Two tubes of a motorcycle's engine guard meet end to end and must come apart for repair. This part stays in one of them for good and carries the other.

- Both tubes are 25 mm outside and 20 mm inside, in weldable steel.
- The removable tube has a slit 45 mm long and a cross hole for an M6 screw, 15 mm from its end. The screw passes through this part too, and pinches the tube on it.
- In the fixed tube, another M6 screw may cross the bore 18 mm from the end.
- Nothing may stand proud of the tubes' outside.
- The tubes' ends may be up to 10 mm apart.
- Load: 20 Nm of bending and 15 Nm of twist.
- The joint gets wet and salty but must still slide apart.
- 1,200 a year, two in each guard.

Everything here is round and on one axis, so the part is turned from S355 bar, which also welds well.

The plug is 19.8 mm across, 0.2 mm under the bore, and 35 mm long. That is shorter than the slit, so the tube can close along all of it. At the screw hole, bending in the worst direction gives about 55 MPa.

A collar, 25 mm across and 6 mm thick, stops the removable tube at the right depth. Its other edge has a 2 mm bevel for a weld all round, which is then dressed flush. Behind it a 12 mm pilot centres the part in the fixed tube and stays 3 mm clear of the other screw.

Both ends have a 1 mm lead. The 6.6 mm cross hole is drilled after welding, in a jig, so it lines up whichever way the part was turned. The plug is masked from paint and greased.

The part in CadQuery (millimetres):

```python
"""Spigot. Its collar is welded on one tube's end; the other tube slides over it and is pinched on it."""

import cadquery as cq

tube_d = 25
tube_r = tube_d / 2
m6_hole = 6.6
spigot_d, spigot_length, spigot_pilot, spigot_lead, spigot_screw_at = 19.8, 35, 12, 1, 15
collar, collar_bevel = 6, 2  # the bevel takes a weld all round, which is dressed flush

spigot = (
    cq.Workplane("XY", origin=(0, 0, -collar - spigot_pilot))
    .circle(spigot_d / 2)
    .extrude(spigot_length + collar + spigot_pilot)
    .edges("%CIRCLE")
    .chamfer(spigot_lead)
)
screw_hole = (
    cq.Workplane("YZ", origin=(0, 0, spigot_screw_at))
    .circle(m6_hole / 2)
    .extrude(tube_r, both=True)
)

result = (
    cq.Workplane("XY")
    .circle(tube_r)
    .extrude(-collar)
    .faces("<Z")
    .edges()
    .chamfer(collar_bevel)
    .union(spigot)
    .cut(screw_hole)
)
```
